A shelf for three electronic units, over the rear beam of a transport robot. All positions are from the beam's middle, as along (rearward positive) / across (right positive).

It rests on four 5 mm spacers over M4 threads in the beam, at ±28 / ±152. Two M6 screw heads, 3.3 mm high, stand on the beam below it, at 0 / ±105. On it stand:
- a fanless computer, 25 W and 0.85 kg, centre -18 / +68, screw holes 36 x 140 mm apart;
- a router, centre 0 / -48, two holes 80 mm apart along;
- a converter, centre 0 / -118, two holes 80 mm apart along.

All have 2 mm thick ears for M4 screws, 8 mm long, which are driven from above; nobody can hold a nut below. Side frames stand 164 mm to each side, and the battery begins 74 mm ahead. The units weigh 1.2 kg together; allow three times their weight on rough floor joints. 100 robots a year.

Stiffness sets the thickness. The unit screws end 3 mm below a 3 mm sheet, which leaves 2 mm to the beam. With 35 N in the middle of the 304 mm span, a 113 mm wide sheet of that thickness sags 1.2 mm and stays clear. Over the beam's two screw heads it has 1.7 mm, and sags 0.5 mm there. A 2 mm sheet would sag 4 mm and strike.

The shelf is flat 5052 aluminium, laser-cut, with no bends. Aluminium also spreads the computer's 25 W. It measures 113 x 320 mm, with 5 mm corner radii, and so keeps 4 mm from each side frame and 8 mm from the battery.

Four 4.5 mm holes take the screws into the beam. Eight holes of 5.4 mm are for self-clinching M4 nuts, pressed in from below, so every unit can be changed from above with one key. The nuts are 2 mm high and fit in the 5 mm gap.

The rear nuts of the router and the converter, at +40, set the sheet's rear edge at +47, 7 mm behind them. A self-clinching M4 nut needs 6.9 mm, or the edge bulges and the nut holds less; an edge at +46 would leave it only 6 mm.

CAD program (build123d, mm):

```python
"""Computer shelf. x runs rearward from the robot's drive axle, so the beam's middle lies at x = 268; y runs to the right, and the underside is z = 0."""

from build123d import *

CLEAR = {3: 3.4, 4: 4.5, 5: 5.5, 6: 6.6, 8: 9}  # clearance holes, ISO 273 medium
SHEET = 3
FRONT_X, REAR_X = BEAMS = -250, 268
MOUNT_X = 28
MOUNT_SHELF = 152
CLINCH = {4: (5.4, 7.9, 2), 5: (6.4, 8.7, 2), 6: (8.7, 11, 4), 8: (10.5, 12.7, 5.5)}  # hole, body, height
CONVERTER_AT = (REAR_X, -118)
CONVERTER_EARS = (80, 0)
COMPUTER_AT = (250, 68)
COMPUTER_EARS = (36, 140)
ROUTER_AT = (REAR_X, -48)
ROUTER_EARS = (80, 0)
SHELF = (202, 315, 160)  # from x, to x, half width; the rear M4 clinch nuts need 6.9 to the edge
SIDES = (-1, 1)  # left, right


def grid(at, apart):
    """Two or four places round a middle."""
    return sorted({(at[0] + i * apart[0] / 2, at[1] + j * apart[1] / 2) for i in SIDES for j in SIDES})


SHELF_FEET = grid((REAR_X, 0), (2 * MOUNT_X, 2 * MOUNT_SHELF))
SHELF_SCREWS = [*grid(COMPUTER_AT, COMPUTER_EARS), *grid(ROUTER_AT, ROUTER_EARS), *grid(CONVERTER_AT, CONVERTER_EARS)]


def flat_plate(start, end, half, thick, holes):
    with BuildPart() as plate:
        with BuildSketch():
            with Locations(((start + end) / 2, 0)):
                RectangleRounded(end - start, 2 * half, 5)
        extrude(amount=thick)
        for d, places in holes:
            with Locations(*places):
                Hole(d / 2)
    return plate.part


result = flat_plate(*SHELF, SHEET, [(CLEAR[4], SHELF_FEET), (CLINCH[4][0], SHELF_SCREWS)])
```
